- Service opening in the side of a robot's head: the fitter reaches belt, wiring and sensor through it.
- Datum: lower rear corner of the opening, as (forward, up).
- The head is 315 high. The fixed cover's edge stands 130 forward, in 1.2 mm sheet, and the lid should lie level with it.
- Bed edge at the rear: M3 threads at (15, 15), (15, 89), (15, 163) and (15, 237).
- End plates, 8 thick, at bottom and top: M3 threads at (82, 4) and (82, 311).
- Inside, a slide with its platform runs up and down, from 31 to 241 up. Its side passes 5 in from the plane of the threads, right across the opening from 22 forward.
- The head accelerates at about 3 m/s². Hoses brush past.
- 400 a year, same colour as the cover.

A flat sheet is enough here, as all six threads lie in one plane. I take 1.2 mm DC01, like the cover's edge beside it, cut by laser and powder coated. It is 129.5 x 315, with a gap of 0.5 to the cover and 1 mm corners.

The holes are 3.4 for M3 button screws. At the end plates they sit only 4 from the edge, since the plates are 8 thick; 2.3 of metal remains, enough for a lid that weighs under 0.4 kg.

The front edge has no support between top and bottom, a free length of about 300. A fold would stiffen it, but the slide passes 5 behind the lid and would strike any fold worth having. I leave it flat. If it rattles, a self-adhesive damping pad on its inside quiets it, at most 2 thick so that 3 remains to the slide. Foam won't do, as the edge has nothing fixed behind it to press on.

CAD program (FreeCAD, mm):

```python
"""Head lid. x runs to the rear and y up, and z = 0 is the outer face. The opening's lower rear corner, the brief's datum, is at (427, 477)."""

import FreeCAD as App
import Part
from FreeCAD import Vector

THIN_T = 1.2
Z_RUN_IDLER, Z_RUN_END = -99, 171
Z_MID = 613
Z_FLOOR_Y = 424
BED_FLOOR = 3
FORK_BACK = 22
FORK_GAP = 7
HEAD_BACK = Z_FLOOR_Y + BED_FLOOR
HEAD_PLATE_T = 8
HEAD_LOW, HEAD_HIGH = Z_MID + Z_RUN_IDLER - FORK_BACK - FORK_GAP, Z_MID + Z_RUN_END  # between its plates
COVER_YS, COVER_ROW_Y, COVER_ZS = (234, 285, 345), 412, (492, 566, 640, 714)
LID_Y = 297  # behind this, the left side is a service lid
UP = Vector(0, 0, 1)
CLEAR = {3: 3.4, 4: 4.5, 5: 5.5, 6: 6.6, 8: 9}


def drill(shape, points, d, depth):
    """Holes up through the shape from each point."""
    return shape.cut([Part.makeCylinder(d / 2, depth, p, UP) for p in points])


COVER_SCREWS = [(COVER_ROW_Y, z) for z in COVER_ZS] + [(y, z) for y in COVER_YS for z in (HEAD_LOW - HEAD_PLATE_T / 2, HEAD_HIGH + HEAD_PLATE_T / 2)]

x0, x1 = LID_Y + 0.5, HEAD_BACK
y0, y1 = HEAD_LOW - HEAD_PLATE_T, HEAD_HIGH + HEAD_PLATE_T
lid = Part.makeBox(x1 - x0, y1 - y0, THIN_T, Vector(x0, y0, 0))
lid = lid.makeFillet(1, [e for e in lid.Edges if e.BoundBox.ZLength > THIN_T / 2])
lid = drill(lid, [Vector(y, z, 0) for y, z in COVER_SCREWS if y > LID_Y], CLEAR[3], THIN_T)

result = lid
Part.show(result)
```
